First gear on a small toy motor. Five go into each set, 750,000 a year.

- Motor shaft: 1 mm, knurled, ending 4.3 mm from the motor's face. A 4 mm collar on the face is 1 mm high.
- Motor's seat: a wall against the motor's face, 1.2 mm thick, with a 4.1 mm opening round the collar.
- On four of the five motors a wheel's gear turns in line with the shaft. It begins 4.8 mm from the motor's face, or as little as 4.5 mm with the wheel pushed in.
- Mating gear: nylon, 32 teeth, module 0.4, 20° involute, profile shift -0.35. Its teeth lie 2.0 to 4.0 mm from the motor's face, and its axis is 7.92 mm away. It can slide up to 0.3 mm toward the motor and 0.2 mm from it.
- Ratio 4:1.
- Up to 9,000 rpm, with 1.6 mN m when the motor stalls. It reverses often.
- Greased once, for life.

A ratio of 4:1 against 32 teeth means eight, and so few teeth are undercut at the root. A profile shift of +0.35 matches the gear's and thickens them. It also moves the root outward: 1.16 mm from the axis, which leaves 0.67 mm of plastic round the bore instead of 0.53.

At stall the tooth carries 1.6 mN m / 1.6 mm = 1 N, which acetal takes easily. It also runs quietly against nylon, and a press fit doesn't crack it. The bore is 0.99 mm, so the shaft's knurl holds it without glue, with a lead-in at both ends.

It is 2.7 mm long, from 1.6 mm off the motor's face to the shaft's end. That clears the collar by 0.6 mm, the seat's wall by 0.4 mm and the wheel's gear by 0.5 mm, or 0.2 mm with the wheel pushed in. It overlaps the mating gear by at least 0.3 mm on each side, and still by 0.1 mm when that gear has slid to either end, so errors of up to 0.1 mm in pressing it on don't matter. At 750,000 a year it is moulded, not cut.

CAD program (CadQuery, mm):

```python
"""Motor pinion. z = 0 is its inner end, 1.6 mm from the motor's face; z points to the shaft's end."""

from math import acos, cos, degrees, pi, radians, sin, tan
import cadquery as cq

MODULE = 0.4
SHIFT = 0.35
BACKLASH = 0.12
PINION = 8
MOTOR_REACH = 4.3
FINE_GRIP = 0.99
PINION_AT = 1.6


def polar(r, angle):
    return r * cos(radians(angle)), r * sin(radians(angle))


def bore(d, z0, z1):
    """A hole for a shaft, with a lead-in at each end."""
    r, lead_in = d / 2, 0.15 * round(d)
    profile = [(0, z0), (r + lead_in, z0), (r, z0 + lead_in), (r, z1 - lead_in), (r + lead_in, z1), (0, z1)]
    return cq.Workplane("XZ").polyline(profile).close().revolve(360, (0, 0), (0, 1))


def teeth(count, shift, module=MODULE):
    """Involute teeth of 20 degrees; one of them points along x."""
    pitch, pressure = module * count / 2, radians(20)
    base, root = pitch * cos(pressure), pitch - module * (1.45 - shift)
    tip = pitch + module * (1 + shift - 0.1)
    involute = lambda a: tan(a) - a
    thick = module * (pi / 2 + 2 * shift * tan(pressure)) - BACKLASH * (0.5 - shift / 3)
    half = lambda r: degrees(thick / 2 / pitch + involute(pressure) - involute(acos(min(base / r, 1))))
    middle = (base + tip) / 2
    profile = cq.Workplane("XY").moveTo(*polar(root, -half(root)))
    for k in range(count):
        at = k * 360 / count
        profile = (
            profile.lineTo(*polar(base, at - half(base)))
            .threePointArc(polar(middle, at - half(middle)), polar(tip, at - half(tip)))
            .lineTo(*polar(tip, at + half(tip)))
            .threePointArc(polar(middle, at + half(middle)), polar(base, at + half(base)))
            .lineTo(*polar(root, at + half(root)))
        )
        if k < count - 1:
            profile = profile.lineTo(*polar(root, at + 360 / count - half(root)))
    return profile.close()


length = MOTOR_REACH - PINION_AT
result = teeth(PINION, SHIFT).extrude(length).cut(bore(FINE_GRIP, 0, length))
```
